A floor robot's top shell is screwed on from below. At the left rear corner this part covers the chassis and takes one of those screws.

Datum: the screw's axis, and the flat underside. Sizes are (left, rear), in mm.
- Recess in the chassis, 2.2 deep, with corners near (-18, -16), (21, -16), (8, 3.5), (-6, 19) and (-18, 7). The last two sides border an open bay.
- The underside is flat to 145 from a centre at (-124, -90), then rises 7 in the next 16. This part carries that surface on.
- A 12.8 hole in the recess, on the axis.
- The shell's post, 6.4 across, ends 50 above the underside.
- Screw: 2.9 x 13 tapping, head 5.5 across.
- Load: 50 N along the screw in a carton drop.
- Indoors, dusty. 100,000 a year.

The post ends 50 mm up, but the screw is only 13 mm long. So the cover and a deep tube are one piece, moulded in ABS, and the screw's head sits near the top of the tube.

- The cover is 2.2 mm thick, fills the recess and follows the slope. The seam round it is 0.3 mm.
- The tube is 12.4 mm across at its foot, which passes the 12.8 mm hole. Inside and outside taper the same way, so its wall stays 2 mm and the mould opens straight.
- The bore narrows from 8.4 to about 7.4 mm, still wide enough for the 5.5 mm head and a driver.
- A 2 mm web carries the head. At 50 N the shear round the head is 50 / (π x 5.5 x 2), or 1.4 MPa.
- A socket 6.7 mm across and 1.5 mm deep at the top finds the post before the screw bites, which helps when nobody can see it.

CAD program (CadQuery, mm):

```python
"""Left corner cap, drawn from the robot's centre on the floor: +x is left, +y rear and +z up. The screw's axis stands at (124, 94), and the flat underside lies at z = 12."""

import cadquery as cq

DRAFT = 0.6
THIN = 2
CLEAR = 3.2  # tapping screws
BOSS = 6.4
BELLY, SPLIT, TOP = 12, 33, 86  # heights
RAMP_Y = 4
FLAT_R = 145
RAMP_R = 161
RAMP_RISE = 7
COVER_T = 2.2
TUBE_TOP = 62
CAP_SCREW = (124, 94)
BAY_Y = (-12, 78)
BIN_BAY_X = 105.8


def disc(diameter, start, end, draft=0):
    """A round pad on the screw's axis, true to size at start."""
    return (
        cq.Workplane("XY", origin=(*CAP_SCREW, start))
        .circle(diameter / 2)
        .extrude(end - start, taper=draft)
    )


def belly(lift=0):
    """All that lies above the underside: flat in the middle, ramped toward the rim."""
    return (
        cq.Workplane("XZ", origin=(0, RAMP_Y, lift))
        .polyline([
            (0, BELLY),
            (FLAT_R, BELLY),
            (RAMP_R, BELLY + RAMP_RISE),
            (RAMP_R + 24, BELLY + RAMP_RISE + 5),
            (RAMP_R + 24, TOP + 9),
            (0, TOP + 9),
        ])
        .close()
        .revolve(360, (0, 0, 0), (0, 1, 0))
    )


def skin(profile, depth):
    """A patch of the underside."""
    return (
        cq.Workplane("XY", origin=(0, 0, BELLY - 1))
        .placeSketch(profile)
        .extrude(SPLIT - BELLY + 1, taper=DRAFT)
        .intersect(belly())
        .cut(belly(depth))
    )


cap_outline = (
    cq.Sketch()
    .polygon([
        (BIN_BAY_X, BAY_Y[1]),
        (145, BAY_Y[1]),
        (132, 97.5),
        (118, 113.3),
        (BIN_BAY_X, 101.3),
        (BIN_BAY_X, BAY_Y[1]),
    ])
    .vertices(">X")
    .fillet(5)
    .reset()
    .vertices(cq.selectors.NearestToPointSelector((132, 97.5, 0)))
    .fillet(80)
    .reset()
)

cap = (
    disc(12.4, BELLY, TUBE_TOP + 1.5, DRAFT)
    .intersect(belly(1))
    .union(skin(cap_outline, COVER_T))
)

# A deep well for the screw that closes the shell, with a socket for the post that it meets.
result = (
    cap
    .cut(disc(8.4, BELLY - 1, TUBE_TOP - THIN, DRAFT))
    .cut(disc(CLEAR, TUBE_TOP - THIN - 0.5, TUBE_TOP + 0.5))
    .cut(disc(BOSS + 0.3, TUBE_TOP, TUBE_TOP + 2))
)
```
